One pin on a swinging arm has to compress a switch's main spring, stop the arm at both ends of its swing and move an interlock hook. Everything below is measured from a frame's inner face, positive outward.

- Hook, slotted 8.7 mm wide: -2.7 to -0.2 mm.
- Frame, 2.5 mm thick, with a curved slot 9 mm wide whose ends stop an 8 mm pin: 0 to 2.5 mm.
- Arm that carries the pin, with an 8.2 mm hole: 3 to 7 mm.
- Spring guide, slotted 8.7 mm, centred on 21 mm, with a 24 mm washer round it that presses on the pin from 9 to 33 mm.
- Box wall: 39.5 mm.

The spring pushes with up to 361 N, centred on the guide. The guide must not slip off the pin, yet must come off for a new spring. 1,500 a year; greased.

All the slots suit an 8 mm pin, so I keep that diameter throughout and use bright S235 bar. Turning adds one groove and parts it off at 40 mm. It is then welded into the arm.

The inner end stands at -3.5 mm, right through the hook. The outer end is at 36.5 mm, 3 mm short of the box wall. The groove, 7 mm in diameter and 1 mm wide, starts at 33.5 mm, just beyond the washer. An E-clip there holds the guide on and snaps off for service.

The spring sets the strength. Its 361 N acts 14 mm outside the arm's face, so the pin bends there with 5.1 N m. For an 8 mm round that is 100 MPa, under half of S235's yield. The groove lies outside the load, so it doesn't weaken the pin where it matters.

The model, in CadQuery:

```python
"""Crank pin."""

import cadquery as cq

FRAME_T = 2.5
PIN_D = 8
GROOVE_D = 7
GROOVE_W = 1
FAR = 50  # inner face of the far frame
GUIDE_Y = 71
CRANK_GROOVES = (GUIDE_Y + 12.5,)

d = PIN_D
start = -FRAME_T - 1
grooves = [y - FAR for y in CRANK_GROOVES]

result = (
    cq.Workplane("XY", origin=(0, 0, start))
    .circle(d / 2)
    .extrude(grooves[-1] + GROOVE_W + 2 - start)
)
for z in grooves:
    ring = (
        cq.Workplane("XY", origin=(0, 0, z))
        .circle(d)
        .circle(GROOVE_D / 2)
        .extrude(GROOVE_W)
    )
    result = result.cut(ring)
```
